The thigh links a toy robot's hip to its boot, and one shape must fit both legs, 200,000 a year. With the knee axis as datum, the hip's centre is 15.3 mm up and 1.6 mm back, in a zinc socket for a 7 mm ball whose mouth starts 3.1 mm below that centre and lets the leg swing 80 degrees forward, 45 back, 20 out and 14 in; a rubber pad presses on the ball from above. The boot has a slot 6.8 mm wide with room for a 7.2 mm radius in front, zinc pivots of 3.6 to 3.8 mm, a friction ring on one side and a sole 19.8 mm down; the knee turns 45 degrees back, until the sector's flat back meets the slot's end 3.8 mm from the axis, and 15 forward, until its skirt lands on a ledge 4.4 mm below the axis, and the leg must bear a 90 N pull and 45 mN·m at the knee.

It rubs on zinc at both ends and is never greased, which points to acetal. Moulding gives ball, stem and knee in one piece. The mould opens along the knee axis, for the bore, the pockets and the ball's holes; the two grooves round the rim, 0.2 mm deep, lie across that way and need a slide from the front.

The stem keeps its full 4.2 mm up to the ball. A 90 N pull gives 6.5 MPa there, and 45 mN·m gives 6 MPa. Its limit is sideways force at the hip's stop: 15 N on the sole, 32 mm below the socket's mouth, brings it to about 66 MPa, near yield. A thicker stem would cost swing, so this stays a known weak spot.

The knee is a sector of 7 mm radius that fills the boot's slot in front, round a hub 7.6 mm across and 6.6 mm wide with a 4 mm bore. Pockets leave a 1.3 mm rim and a 1.6 mm web. The ball is cored from both sides by 1.8 mm holes, set off away from the stem. Solid lumps would shrink out of round.

The model, in CadQuery:

```python
"""Thigh: origin in the middle of the knee, with z along its axis, x backward and y up."""

import math
import cadquery as cq

FAR = 30  # past the outside of the part
GAP = 0.1  # from the back of the hub in to the back of the sector
PLAY = 0.2  # running clearance of the bore on its pivot
HIP_Z = 35.1
KNEE_Y, KNEE_Z = -1.6, 19.8
BALL_D = 7
BALL_CORE, BALL_WEB, BALL_CORE_OFF = 1.8, 1.6, 0.6  # the ball is cored from both sides, away from its stem and its seat
THIGH_D, THIGH_COLLAR, THIGH_COLLAR_Y = 4.2, 5.7, 9.3
KNEE_R, KNEE_W, KNEE_HUB, KNEE_PIVOT, KNEE_SKIRT = 7, 6.6, 7.6, 3.8, 25  # the skirt's angle below level
KNEE_GROOVES, KNEE_GROOVE_W, KNEE_GROOVE_H = (-1.2, 1.2), 0.7, 0.22
KNEE_RIM, KNEE_WEB = 1.3, 1.6


def tan(degrees):
    return math.tan(math.radians(degrees))


def polar(length, degrees, start=(0, 0)):
    return start[0] + length * math.cos(math.radians(degrees)), start[1] + length * math.sin(math.radians(degrees))


def turned(profile, plane="XZ", origin=(0, 0, 0)):
    """A round solid about the local y of a plane, from its profile (radius, height)."""
    points = [*profile, (0, profile[-1][1]), (0, profile[0][1])]
    return cq.Workplane(plane, origin=origin).polyline(points).close().revolve(360, (0, 0), (0, 1))


def cone(r0, r1, z0, z1, at=(0, 0)):
    """A round tool along z, from radius r0 at z0 to r1 at z1."""
    return cq.Solid.makeCone(r0, r1, abs(z1 - z0), cq.Vector(*at, z0), cq.Vector(0, 0, math.copysign(1, z1 - z0)))


THIGH_TOP = (-KNEE_Y, HIP_Z - KNEE_Z)


def knuckle_outline(back, inset=0.0):
    """The sector that fills the boot's slot, from the skirt in front to the back of the hub."""
    skirt = polar(FAR, 180 + KNEE_SKIRT, (0, inset))
    return cq.Workplane("XY").polyline([(0, inset), (back, inset), (back, FAR), (-FAR, FAR), skirt]).close()


half, fall = KNEE_W / 2 - 0.05, KNEE_W / 2 * tan(1)
rim = [(KNEE_R - fall - 0.2, -half), (KNEE_R - fall, 0.2 - half), (KNEE_R, 0), (KNEE_R - fall, half - 0.2), (KNEE_R - fall - 0.2, half)]
thigh = turned(rim)
for z in KNEE_GROOVES:
    groove = [(KNEE_R + KNEE_GROOVE_H, z - KNEE_GROOVE_W), (KNEE_R - KNEE_GROOVE_H, z), (KNEE_R + KNEE_GROOVE_H, z + KNEE_GROOVE_W)]
    thigh = thigh.cut(cq.Workplane("XZ").polyline(groove).close().revolve(360, (0, 0), (0, 1)))

sector = knuckle_outline(KNEE_HUB / 2 - GAP).extrude(KNEE_W, taper=1)
thigh = thigh.intersect(sector.union(sector.mirror("XY")))

pocket = (
    cq.Workplane("XY", origin=(0, 0, KNEE_WEB / 2))
    .circle(KNEE_R - KNEE_RIM)
    .circle((KNEE_HUB + 0.1) / 2)
    .extrude(KNEE_W - KNEE_WEB / 2)
    .intersect(knuckle_outline(KNEE_HUB / 2 - KNEE_RIM, KNEE_RIM).extrude(FAR))
)
thigh = thigh.cut(pocket).cut(pocket.mirror("XY"))
thigh = thigh.union(turned([(KNEE_HUB / 2 - fall, -KNEE_W / 2), (KNEE_HUB / 2, 0), (KNEE_HUB / 2 - fall, KNEE_W / 2)]))

r, collar = THIGH_D / 2, THIGH_COLLAR / 2 - 0.2
column = turned(
    [(collar + 0.1, KNEE_R - 3), (collar + 0.2, THIGH_COLLAR_Y - 0.3), (collar, THIGH_COLLAR_Y - 0.05), (r, THIGH_COLLAR_Y), (r, THIGH_TOP[1])],
    "XY",
    (THIGH_TOP[0], 0, 0),
)
thigh = thigh.union(column.cut(cq.Workplane("XY").circle(KNEE_R - KNEE_RIM / 2).extrude(KNEE_W, both=True)))
thigh = thigh.union(cq.Workplane("XZ", origin=(*THIGH_TOP, 0)).sphere(BALL_D / 2))

for way in (1, -1):
    core_at = (THIGH_TOP[0], THIGH_TOP[1] + BALL_CORE_OFF)
    thigh = thigh.cut(cq.Workplane(obj=cone(BALL_CORE / 2, BALL_CORE / 2 + 0.05, way * BALL_WEB / 2, way * BALL_D, core_at)))
    bore = (KNEE_PIVOT + PLAY) / 2
    thigh = thigh.cut(cq.Workplane(obj=cone(bore, bore + KNEE_W * tan(1), 0, way * KNEE_W)))

result = thigh
```
